This frame of a servo motor holds the wound stator between two end shields whose faces lie 130.5 mm apart; 12,000 are needed a year, within a 180 mm square that clears 18 mm bolt heads at (±70.7, ±70.7). Measured from the front face, with y toward the connectors, the 78 mm stator stack (166.22 mm across, notched for a 4 mm dowel on y) enters from behind and stops at 20 mm, while the shields bring 6.5 mm long registers of 164.07 mm (front) and 166.02 mm (rear), M8 screws at (77.5, 51.5) and its quarter turns, and 5 mm dowels standing out 7 mm at (-39, -83). The y side carries a sealed connector foot with M3 screws at x ±24, z 88 and 120, in 5.8 mm collars that sink 1 mm, a 26.5 x 10.5 mm silicone lead grommet at z 116 and an M4 earth screw at x -9, z 90; the stator reacts 57.3 N m at 90 °C.

The section is the same from end to end, so I extrude it in 6063-T6, which also conducts the stator's heat well, and machine the rest. The bore is 166 mm, 0.22 mm under the stack. Aluminium outgrows steel by about 0.0019 mm a kelvin here, so 0.09 mm of grip is left at 90 °C. Heated to 150 °C, the bore opens by 0.5 mm and the stack drops in against a step down to 164 mm, which is also the front register.

The walls are 7 mm at the flats and 5.4 mm at the corner notches. These notches, 59 mm from the axis, run the full length and leave the bolt heads about 2.6 mm of room. The M8 holes are drilled only as deep as they need to be; four extruded 6.8 mm holes lighten the lobes that have no screw. The M3 holes lie where the wall has grown to 10 mm, so they stay blind and cannot leak into the bore.

CAD program (CadQuery, mm):

```python
"""Housing; z = 0 is its front face. Names that end in _AT count from the motor's mounting face, FLANGE_T ahead of it."""

import cadquery as cq
from math import cos, radians, sin, tan

FRAME = 180
FLANGE_T = 20
NOTCH, NOTCH_R, LOBE_R = 59, 12, 5  # corner notches that clear the mounting bolts
HOUSING_L = 130.5
TIE_X, TIE_Y = 77.5, 51.5  # the M8 shield screws stand in a pinwheel
TIE_THREAD = 18
PORT_D = 6.8  # extruded holes that lighten the four lobes without a screw
DOWEL_PLACE = (-39, -83)
DOWEL_OUT = 7
DOWEL_HOLE = 5.1
LEAD_IN = 0.5
M3_STOP = 5.8
STOP_IN = 1
STOP_PLAY = 0.2
WASHER_EARTH = (8, 4.3, 0.5)
STATOR_OD = 166
STACK_AT = 40
SHOULDER_D = 164  # the stack stops on this step, which is also the front register
SHEET_T, SHEETS = 0.5, 156  # the gauge of M400-50A (EN 10106)
STACK = SHEET_T * SHEETS
PIN_D = 4
PIN_FIT = 0.02
PIN_AT = 115
OUTER_CHEEK = (26, 15)
BOARD_T = 1.6
BOARD_AT = STACK_AT + STACK + OUTER_CHEEK[1]
BOARD_TOP = BOARD_AT + BOARD_T
POWER_AT = 124
FOOT_SCREWS = (48, 32)
LEAD_D = 2.4
WINDOW_W, WINDOW_L, WINDOW_AT = 26, 10, BOARD_TOP + LEAD_D / 2 + 0.2  # lead window under the pedestal, level with the leads on the board
EARTH_X = -9
EARTH_AT = 110
EARTH_SEAT_D = 9


def slope(angle):
    return tan(radians(angle))


def spun(point, angle):
    """The point turned about the origin."""
    x, y = point
    return (x * cos(radians(angle)) - y * sin(radians(angle)), x * sin(radians(angle)) + y * cos(radians(angle)))


def square_of(width, length):
    return [(x * width / 2, y * length / 2) for x, y in ((1, 1), (-1, 1), (-1, -1), (1, -1))]


TIES = [spun((TIE_X, TIE_Y), 90 * k) for k in range(4)]
SPARE_PORTS = [(y, x) for x, y in TIES]


def turned(corners):
    """A solid of (radius, height) corners, revolved about Z."""
    return cq.Workplane("XZ").polyline(corners).close().revolve(360, (0, 0, 0), (0, 1, 0))


PITCH = {3: 0.5, 4: 0.7, 8: 1.25, 12: 1.75}


def tap_drill(size):
    return {3: 2.5, 4: 3.3, 8: 6.8, 12: 10.2}[size]


def drilled_depth(size, depth):
    """Down to the drill's point, with room for the tap's lead."""
    return round(depth + 2 * PITCH[size] + tap_drill(size) / 2 * slope(20), 1)


def tapped_hole(size, depth):
    """A blind tapped hole that enters at z = 0 and runs down."""
    core, tip = tap_drill(size), drilled_depth(size, depth)
    return turned([(0, 0), (size / 2, 0), (size / 2, -depth), (core / 2, -depth), (core / 2, -tip + core / 2 * slope(20)), (0, -tip)])


def dowel_hole(diameter, depth):
    """A blind hole that enters at z = 0 and ends in the drill's point."""
    return turned([(0, 0), (diameter / 2, 0), (diameter / 2, -depth), (0, -depth - diameter / 2 * slope(20))])


STACK_STOP = STACK_AT - FLANGE_T
FOOT_HOLES = [(x, POWER_AT - FLANGE_T + z) for x, z in square_of(*FOOT_SCREWS)]
FOOT_THREAD = 7.2


def housing_bore_profile():
    """Rear register and stator seat, shoulder and front register, from the rear end."""
    seat, step = STATOR_OD / 2, SHOULDER_D / 2
    return [(seat + LEAD_IN, HOUSING_L), (seat, HOUSING_L - 1), (seat, STACK_STOP), (step, STACK_STOP), (step, 1), (step + LEAD_IN, 0)]


# The square frame with its four notched corners
lobes = cq.Workplane("XY").rect(FRAME, 2 * NOTCH).extrude(HOUSING_L).edges("|Z").fillet(LOBE_R)
housing = (
    lobes.union(lobes.rotate((0, 0, 0), (0, 0, 1), 90))
    .edges("|Z")
    .edges(cq.selectors.BoxSelector((-NOTCH - 1, -NOTCH - 1, 0), (NOTCH + 1, NOTCH + 1, HOUSING_L)))
    .fillet(NOTCH_R)
)
housing = housing.cut(turned([*housing_bore_profile(), (0, 0), (0, HOUSING_L)]))
housing = housing.cut(cq.Workplane("XY").pushPoints(SPARE_PORTS).circle(PORT_D / 2).extrude(HOUSING_L))

# Holes for each shield's screws and dowel, drilled from the solid
tie_hole = tapped_hole(8, TIE_THREAD)
shield_dowel = dowel_hole(DOWEL_HOLE, DOWEL_OUT + 1)
for end, flip in ((HOUSING_L, 0), (0, 180)):
    for place in TIES:
        housing = housing.cut(tie_hole.rotate((0, 0, 0), (1, 0, 0), flip).translate((*place, end)))
    housing = housing.cut(shield_dowel.rotate((0, 0, 0), (1, 0, 0), flip).translate((*DOWEL_PLACE, end)))

# Lead window and stator dowel
top = cq.Workplane(cq.Plane((0, FRAME / 2, 0), (1, 0, 0), (0, 1, 0)))
housing = (
    housing.copyWorkplane(top)
    .pushPoints([(0, FLANGE_T - WINDOW_AT)])
    .slot2D(WINDOW_W, WINDOW_L)
    .cutBlind(-10)
    .pushPoints([(0, FLANGE_T - PIN_AT)])
    .circle((PIN_D - PIN_FIT) / 2)
    .cutBlind(-10)
)

# Spot faces, kept free of paint, and threads for the earth screw and the pedestal
foot_hole = tapped_hole(3, FOOT_THREAD).val()
housing = (
    housing.pushPoints([(EARTH_X, FLANGE_T - EARTH_AT)])
    .cboreHole(4, EARTH_SEAT_D, WASHER_EARTH[2], depth=10)
    .pushPoints([(x, -z) for x, z in FOOT_HOLES])
    .circle((M3_STOP + STOP_PLAY) / 2)
    .cutBlind(-STOP_IN)
    .pushPoints([(x, -z, -STOP_IN) for x, z in FOOT_HOLES])
    .cutEach(lambda loc: foot_hole.moved(loc), True)
)

result = housing
```
